A piston rod leaves its cylinder through the floor. It needs a guide there, which must also keep the rod's seal in place.

All depths are from the cylinder's floor, along the rod:
- Rod: ground stainless steel, 9.93 mm, sliding 55 mm each way in about 1.5 s.
- Seat: 16 mm reamed bore, 9 mm deep. The reamer stops 0.5 mm short, and that last stretch is 15.5 mm.
- Behind the seat: a 14 mm recess with the O-ring that seals the rod, put in first.
- The piston lands on the floor around the seat, so nothing may stand proud.

Side load is small, as the linkage pulls evenly on both sides. Air up to 6 bar, grease, 10 to 60 °C. 300 a year.

Pressed in after the O-ring, a plain bush does both jobs: its bore guides the rod and its end face closes the ring's recess. It needs no clip, because the press fit holds it with well over 1 kN. Air pressure can't be counted on for that: it creeps along the rod and gets behind the bush too. When the cylinder vents, that air pushes the bush outward, with 74 N at most (6 bar on 123 mm²).

I turn it from CuSn12 bronze, which runs well on greased, ground stainless steel. Outside it is 16.05 mm, 0.05 mm over the seat. Pressing closes the bore by about 0.03 mm, so I bore it to 10 mm and keep about 0.04 mm of play on the rod.

Its length is 9 mm, flush with the floor. Both outer ends have 0.9 mm chamfers. They lead it into the seat, and at the bottom they clear the narrower stretch that the reamer leaves.

The model, in FreeCAD:

```python
"""Rod bush."""

import FreeCAD as App
import Part
from FreeCAD import Vector

PRESS = 0.05
BUSH_D = 16
ROD_D = 10
ROD_BUSH_L = 9


def stepped(*steps, c=0.3):
    """Outside (radius, z) of a turned piece from steps (diameter, from z, to z), with both ends chamfered."""
    points = [(d / 2, z) for d, z0, z1 in steps for z in (z0, z1)]
    (r0, z0), (r1, z1) = points[0], points[-1]
    return [(r0 - c, z0), (r0, z0 + c), *points[1:-1], (r1, z1 - c), (r1 - c, z1)]


ROD_BUSH = stepped((BUSH_D + PRESS, -ROD_BUSH_L, 0), c=0.9)
outside = ROD_BUSH
bore = ROD_D

profile = [(bore / 2, outside[0][1]), *outside, (bore / 2, outside[-1][1])]
points = [Vector(r, 0, z) for r, z in profile]
face = Part.Face(Part.makePolygon(points + points[:1]))

result = face.revolve(Vector(0, 0, 0), Vector(0, 0, 1), 360)
Part.show(result)
```
